- One of the bladed discs that compress gas in a turbomolecular pump; here compression counts for more than pumping speed.
- Datum: the disc's hub face on the outlet side.
- Shaft seat: stainless, 15.05 mm; the disc must stay tight at speed.
- The next hub rests on this one at 7 mm.
- Stators fill 0 to 2.5 mm and start again at 7 mm. Their bore is 32 mm, and their vanes reach from 68 to 104 mm diameter.
- The ring around the disc is bored 106 mm.
- Running gaps along the axis: at least 0.7 mm.
- 60,000 rpm, anticlockwise seen from the inlet; up to 90 °C.
- 3,000 a year.

Speed sets the material. A blade from 68 to 104 mm diameter pulls on its root with 2810 × 6283² × (0.052² − 0.034²) / 2 = 86 MPa, and the stress at the bore is higher, so the disc is 7075-T6.

The 24 blades stand at 20°, a shallow angle that favours compression. They are 0.8 mm thick and 3 mm high, from 3.25 to 6.25 mm, which leaves 0.75 mm to the stators on both sides and 1 mm round the tips.

The disc is turned, then milled on five axes. At the root the blades stand π × 68 / 24 × sin 20° − 0.8 = 2.2 mm apart, so a 2 mm ball cutter passes, working from both faces.

A 29 mm hub runs 1.5 mm clear of the stator bore and sets the 7 mm pitch. The 15 mm bore gives 0.05 mm of interference, with chamfers to lead the shaft in.

The part in FreeCAD (millimetres):

```python
"""Flat rotor disc."""

import FreeCAD as App
import Part
from FreeCAD import Vector
from math import cos, radians, sin

angle, rotor_h, stator_h, root_d = 20, 3, 2.5, 68
ROTOR_D = 104
HUB_D = 29
BLADES = 24
BLADE_T = 0.8
BLADE_EDGE = 0.4
BLADE_GAP = 0.75
LOW_SEAT = 15

O = Vector(0, 0, 0)
X = Vector(1, 0, 0)
Z = Vector(0, 0, 1)

pitch = rotor_h + stator_h + 2 * BLADE_GAP
low, high = stator_h + BLADE_GAP, pitch - BLADE_GAP
bore = LOW_SEAT
bevel = 0.5

# Blade: a tilted plate, cut to the rotor's height and diameter
middle = pitch - BLADE_GAP - rotor_h / 2
chord = (rotor_h + (BLADE_T - 2 * BLADE_EDGE) * cos(radians(angle))) / sin(radians(angle))
blade = Part.makeBox(ROTOR_D / 2, chord, BLADE_T, Vector(root_d / 2 - 1, -chord / 2, -BLADE_T / 2))
blade.rotate(O, X, angle)
blade.translate(Vector(0, 0, middle))
envelope = Part.makeCylinder(ROTOR_D / 2, rotor_h, Vector(0, 0, low))
envelope.rotate(O, Z, 180)  # keeps the seam off the blade tip
blade = blade.common(envelope)

# Hub and disc, with a chamfered bore
outline = [
    (HUB_D / 2, 0),
    (HUB_D / 2, low),
    (root_d / 2, low),
    (root_d / 2, high),
    (HUB_D / 2, high),
    (HUB_D / 2, pitch),
    (bore / 2 + bevel, pitch),
    (bore / 2, pitch - bevel),
    (bore / 2, bevel),
    (bore / 2 + bevel, 0),
]
points = [Vector(r, 0, z) for r, z in outline]
disc = Part.Face(Part.makePolygon(points + points[:1])).revolve(O, Z, 360)

blades = [blade.rotated(O, Z, k * 360 / BLADES) for k in range(BLADES)]
result = disc.fuse(blades).removeSplitter()
Part.show(result)
```
